This part joins a vacuum gate valve's case to the customer's ISO-F 500 flange. Each valve has two, and the inner end of the front one is the seat for the gate. All depths are from the outer port face.

- Customer side: 610 mm outside, clear bore 500 mm, 16 M12 bolts on 580 mm straddling the centre line and entering up to 18 mm. A centring ring sits in a recess 501 mm across and 4.5 mm deep.
- Case wall: 304L plate from 33.5 to 43.0 mm deep, with a 524.4 mm hole. The joint to it must be permanent and leak-tight from the vacuum side.
- Gate: its 7 mm O-ring presses at 44.5 mm depth on a 512 mm circle, with about 12.6 kN plus up to 20.6 kN from the atmosphere.

It sees high vacuum and a 150 °C bake. We need 100 a year.

The flange has to weld to a 304L wall and hold vacuum, so it is 304L too, turned on a vertical lathe.

A 524 mm spigot enters the wall's hole with 0.2 mm all round. It stands 1.5 mm beyond the wall's inner face. That step leaves room for the seal weld below the seat, and lets the seat be faced and lapped after welding without cutting into the weld. The spigot's end is a 12 mm wide ring, and after a 1 mm chamfer at the bore the flat runs from 502 to 524 mm. The O-ring's 512 mm circle lies well inside it.

The outer disc is 33.5 mm thick and rests on the wall. Its M12 threads are 20 mm deep for bolts that enter 18 mm. The core holes stop at 23 mm, which leaves 10 mm of metal, so a long bolt cannot push on the wall plate.

The model, in build123d:

```python
"""Port flange. The spigot's end, at z = 0, is the seat."""

from build123d import *

CORE = {5: 4.2, 6: 5, 8: 6.8, 10: 8.5, 12: 10.2, 16: 14}
RUN_OUT = 3
FLANGE_D, BORE, RECESS_D, RECESS_H = 610, 500, 501, 4.5
BOLT_CIRCLE, BOLTS, BOLT, BOLT_DEPTH = 580, 16, 12, 20
FACE_TO_FACE = 198
SPIGOT_D = 524
SEAT_H = 1.5
GAP = 112
WALL_T = 9.53
INNER_Y = GAP / 2
SEAT_Y, SPIGOT_H = INNER_Y - SEAT_H, SEAT_H + WALL_T
FLANGE_H = FACE_TO_FACE / 2 - SEAT_Y
DOWN = (Align.CENTER, Align.CENTER, Align.MAX)


def tube(outer, inner, z, height):
    with BuildPart() as p:
        with BuildSketch(Plane.XY.offset(z)):
            Circle(outer / 2)
            Circle(inner / 2, mode=Mode.SUBTRACT)
        extrude(amount=height)
    return p.part


def blind(d, depth):
    Cylinder(d / 2, depth, align=DOWN, mode=Mode.SUBTRACT)


def tapped(d, depth, core=None):
    blind(d, depth)
    blind(core or CORE[d], depth + RUN_OUT)


def rim(p, d, *heights):
    """The round edges of one diameter at the given heights."""
    return [e for e in p.edges().filter_by(GeomType.CIRCLE)
            if abs(2 * e.radius - d) < 0.001 and any(abs(e.arc_center.Z - z) < 0.001 for z in heights)]


with BuildPart() as p:
    add(tube(SPIGOT_D, BORE, 0, SPIGOT_H))
    add(tube(FLANGE_D, BORE, SPIGOT_H, FLANGE_H - SPIGOT_H))
    chamfer(rim(p, FLANGE_D, FLANGE_H) + rim(p, BORE, 0), 1)
    with Locations((0, 0, FLANGE_H)):
        blind(RECESS_D, RECESS_H)
        with PolarLocations(BOLT_CIRCLE / 2, BOLTS, 180 / BOLTS):
            tapped(BOLT, BOLT_DEPTH)

result = p.part
```
